This part insulates a heater's current-carrying rod where it passes through a furnace's wall and earthed casing. Distances are from the casing's outer face, along the rod.
- Rod: 12 mm, 57 A, from a 380 V supply. Fibre packing goes round the rod.
- Way through the wall: a 28 mm hole in the hot brick, from 345 to 230 mm inside, then 36 mm holes out through the casing. All are centred 1.5 mm above the rod.
- The hot brick rises by up to 4 mm and takes the part's inner end with it.
- The heater's ribbon starts 355 mm inside, at 750 °C.
- Outside, the casing's hole must be covered. A terminal block, 12.7 mm off the casing, has a 24.5 mm square recess round the rod and must keep the part from sliding out.
- A steel pad stands 29 mm to one side.
- 300 a year.

Cordierite (C410) insulates when hot and expands little, so a hot inner end and a cool outer one don't crack it. Slip casting in plaster moulds forms tube and collar in one piece.

The bore is 15 mm, which leaves 1.5 mm round the rod for packing. Lying on the floor of the 28 mm hole, the 25 mm tube is in line with the rod. In the 36 mm holes it has 4 mm below and 7 mm above, so it can tilt as the brick rises instead of snapping.

It reaches 345 mm in, level with the hot face and 10 mm short of the ribbon.

The collar is 44 mm wide and 12 mm thick. It overlaps the casing's hole by at least 2.5 mm, is too wide for the block's recess and clears the steel pad by 7 mm. The block leaves it at least 0.7 mm of play, so it isn't clamped.

The part in CadQuery (millimetres):

```python
"""Lead tube. Its collar covers the shell's hole at z = 0, and is caught under the terminal block."""

import cadquery as cq

SHELL_D = 2000
SHELL_R = SHELL_D / 2
HOT_FACE_R = 655
LEAD_TUBE_D, LEAD_TUBE_BORE, LEAD_COLLAR_D, LEAD_COLLAR_T = 25, 15, 44, 12  # as fired

inside = HOT_FACE_R - SHELL_R

tube = cq.Workplane("XY").workplane(offset=inside).circle(LEAD_TUBE_D / 2).circle(LEAD_TUBE_BORE / 2).extrude(-inside)
collar = cq.Workplane("XY").circle(LEAD_COLLAR_D / 2).circle(LEAD_TUBE_BORE / 2).extrude(LEAD_COLLAR_T)

result = tube.union(collar)
```
